A small cartridge pushes a slug of nitrogen tetroxide into a rocket thruster to light it. This is the cartridge's foot. Below, it goes into a manifold's M10x1 port, threaded 8.5 mm deep, and seals on the flat face with an aluminium ring of 10 × 14 × 1.5 mm. Above, on the same axis, it carries a stainless bellows capsule with a 15.5 mm mouth and 22.5 mm folds, which holds the liquid, and round that a stainless can, 26 mm outside and 24 mm inside, filled with nitrogen at 26 bar. The finished cartridge is screwed in with a pin spanner, by two holes in the can's top. Both upper joints are permanent and must not leak for weeks in space. The liquid passes down through the foot. A year's craft take 24.

Stainless 304 stands nitrogen tetroxide and welds to both bellows and can. All faces share one axis, so the foot is turned from bar in two set-ups, thread included.

From below:

- An M10x1 stem, 7 mm long, stops short of the end of the port's 8.5 mm thread.
- A 1.5 mm neck leaves exactly the ring's height under a 26 mm disc, 6 mm thick. It is turned down to 8.4 mm over its whole 1.5 mm, so that it follows the thread in while the disc squeezes the ring. A plain 10 mm neck can't enter the port's thread, which is 8.9 mm across its crests: it stops at the port's mouth just as the disc touches the ring, so the ring isn't squeezed and the joint can leak.
- A 23.9 mm pilot, 3 mm high, centres the can. The disc is flush with the can's outside, which makes a simple butt weld with the pilot behind it.
- A 15.4 mm spigot, 2 mm high, centres the bellows' mouth.

A 3 mm bore runs through all 19.5 mm. The gas lifts the can with 2.6 × 452 = 1.2 kN, which puts 15 MPa into a weld through its 1 mm wall. The spanner's torque goes through the same weld: 15 N·m adds 15 000 / (2π × 12.5² × 1) = 15 MPa of shear, and 304 bears both easily.

CAD program (build123d, mm):

```python
"""Cartridge base."""

from collections import namedtuple
from math import radians, tan
from build123d import *

SLIP = 0.1
CARTRIDGE_D = 26
CARTRIDGE_BASE = 6
CAN_WALL = 1
PORT_D = 10
PORT_THREAD = 7
STAND_OFF = 1.5
BASE_NECK_D = 8.4  # below the thread's root, so that the neck follows it into the port and the ring is squeezed


def facing(at, out, x_dir=None):
    return Plane(origin=at, x_dir=x_dir, z_dir=out).location


def spot(at, x=0, y=0, z=0):
    return (at * Pos(x, y, z)).position


def heading(at, way=(0, 0, 1)):
    return spot(at, *way) - at.position


OVER = Rot(180, 0, 0)
Drilled = namedtuple("Drilled", "at along d depth tap pitch thread flat", defaults=(0, 0, 0, False))


def hole(at, d, depth, flat=False):
    """A hole into the face on which at stands."""
    return Drilled(at.position, -heading(at), d, depth, flat=flat)


def drill(holes):
    """Takes the holes, with their drill points, out of the part in hand."""
    for h in holes:
        r, point = h.d / 2, 0 if h.flat else h.d / 2 / tan(radians(59))
        mouth = [(h.tap / 2, -0.5), (h.tap / 2, h.thread), (r, h.thread)] if h.tap else [(r, -0.5)]
        section = Face(Wire.make_polygon([(x, 0, z) for x, z in [(0, -0.5), *mouth, (r, h.depth), (0, h.depth + point)]]))
        add(Solid.revolve(section, 360, Axis.Z).moved(facing(h.at, h.along)), mode=Mode.SUBTRACT)


def spun_round(profile, mode=Mode.ADD):
    """Revolves the (radius, z) profile about z."""
    with BuildSketch(Plane.XZ) as section:
        Polygon(*profile, align=None)
    revolve(section.sketch, axis=Axis.Z, mode=mode)


def four_flats(across_x, across_y, z0, z1):
    """Squares the part in hand between two heights."""
    with BuildSketch(Plane.XY.offset(z0)) as waste:
        Circle(across_x)
        Rectangle(across_x, across_y, mode=Mode.SUBTRACT)
    extrude(waste.sketch, z1 - z0, mode=Mode.SUBTRACT)


CAN_SEAT = STAND_OFF + CARTRIDGE_BASE
CAN_PILOT = (CARTRIDGE_D - SLIP) / 2 - CAN_WALL
BELLOWS_SEAT = CAN_SEAT + 3
BELLOWS_BORE = 15.5
BASE_STEM = [(PORT_D / 2 - 0.7, -PORT_THREAD), (PORT_D / 2, 0.7 - PORT_THREAD), (PORT_D / 2, 0), (BASE_NECK_D / 2, 0),
             (BASE_NECK_D / 2, STAND_OFF), (CARTRIDGE_D / 2, STAND_OFF)]
BASE_TOP = [(CARTRIDGE_D / 2, CAN_SEAT), (CAN_PILOT, CAN_SEAT), (CAN_PILOT, BELLOWS_SEAT - 0.3), (CAN_PILOT - 0.3, BELLOWS_SEAT),
            ((BELLOWS_BORE - SLIP) / 2, BELLOWS_SEAT), ((BELLOWS_BORE - SLIP) / 2, BELLOWS_SEAT + 2)]
BASE_BORE = hole(Pos(0, 0, -PORT_THREAD) * OVER, 3, PORT_THREAD + BELLOWS_SEAT + 3)
profile = [(0, -PORT_THREAD), *BASE_STEM, *BASE_TOP, (0, BELLOWS_SEAT + 2)]
holes = [BASE_BORE]
flats = None

with BuildPart() as part:
    spun_round(profile)
    if flats:
        four_flats(*flats)
    drill(holes)

result = part.part
```
